The running gear of a sliding door sits in a shallow steel tray above the opening, and this piece hides it from the corridor and comes off for service. Measure down from the tray's top flange and forward from the wall face. The tray is 1,682 mm long, and its end flanges reach 62.5 mm forward and 164.5 mm down, as the leaf runs out under them. M4 fixings lie 52 mm forward in its top, at 217 and 517 mm each side of the middle. Two brackets inside offer points for 3.5 mm tapping screws for the lower edge, 188 mm down and 52 mm forward, at 199.5 and 404.5 mm each side. Moving parts come 58 mm forward; below them the leaf's front runs 43 mm forward, with its top edge 174.5 mm down. Toothed washers under the heads of the M4 screws must bond the piece to the earthed tray. Nothing loads the piece but hands, and 2,000 are needed a year.

This is a long, light shell, so it is one sheet of 1.5 mm DC01, laser cut, folded twice and powder coated green. The coat is masked off around the four M4 holes on top, so that the toothed washers sit on bare steel and bond it. It is 1,682 long, flush with the tray's ends, which close it at the sides, all but the lowest 25, where the leaf runs out.

The top flange lies on the tray and takes four M4 screws from above, where they can't be seen from the corridor. The front stands 64 out, so its inner face rests on the tray's end flanges and clears the moving parts by 4.5.

The piece is 191 high. That takes the lower edge 15 below the top of the leaf, so nobody looks in under it. An 18 lip turns back there to stiffen the edge. It ends 46 forward, 3 clear of the leaf.

Held only at the top, so long an edge would rattle and could be pulled out. Four 4 mm holes in the lip let it be screwed to the brackets from below.

The part in CadQuery (millimetres):

```python
"""Track cover.

x = 0 is its middle, and y = 0 the wall face, with -y forward.
z = 0 is its lower edge, 189.5 below the top of the tray's top flange.
"""

import cadquery as cq

T = 1.5  # panels
BEND_R = 3  # inside radius of their bends
CLEAR = {3.5: 4, 4: 4.5, 4.2: 4.5, 5: 5.5, 6: 6.6, 8: 9}
COVER_L, COVER_H, COVER_D, COVER_LIP = 1682, 191, 64, 18
HOOK_SCREW_PITCH, COVER_SCREW_Y = 205, -52
COVER_SCREWS_X = (-517, -217, 217, 517)  # the outer two go into the tray, the inner two through it into the brackets, here called hooks
HOOKS_X = (-302, 302)
HOOK_SCREWS_X = [x + side * HOOK_SCREW_PITCH / 2 for x in HOOKS_X for side in (-1, 1)]

# folded sheet, with its bends rounded inside and then outside
cover = (
    cq.Workplane("YZ")
    .polyline([
        (0, COVER_H),
        (-COVER_D, COVER_H),
        (-COVER_D, 0),
        (COVER_LIP - COVER_D, 0),
        (COVER_LIP - COVER_D, T),
        (T - COVER_D, T),
        (T - COVER_D, COVER_H - T),
        (0, COVER_H - T),
    ])
    .close()
    .extrude(COVER_L / 2, both=True)
    .edges("|X").edges(">>Y[1]").fillet(BEND_R)
    .edges("|X").edges("<Y").fillet(BEND_R + T)
)

# screw holes in the lip and in the top
cover = (
    cover
    .copyWorkplane(cq.Workplane("XY"))
    .pushPoints([(x, COVER_SCREW_Y) for x in HOOK_SCREWS_X])
    .circle(CLEAR[3.5] / 2)
    .cutBlind(T)
    .copyWorkplane(cq.Workplane("XY", origin=(0, 0, COVER_H)))
    .pushPoints([(x, COVER_SCREW_Y) for x in COVER_SCREWS_X])
    .circle(CLEAR[4] / 2)
    .cutBlind(-T)
)

result = cover
```
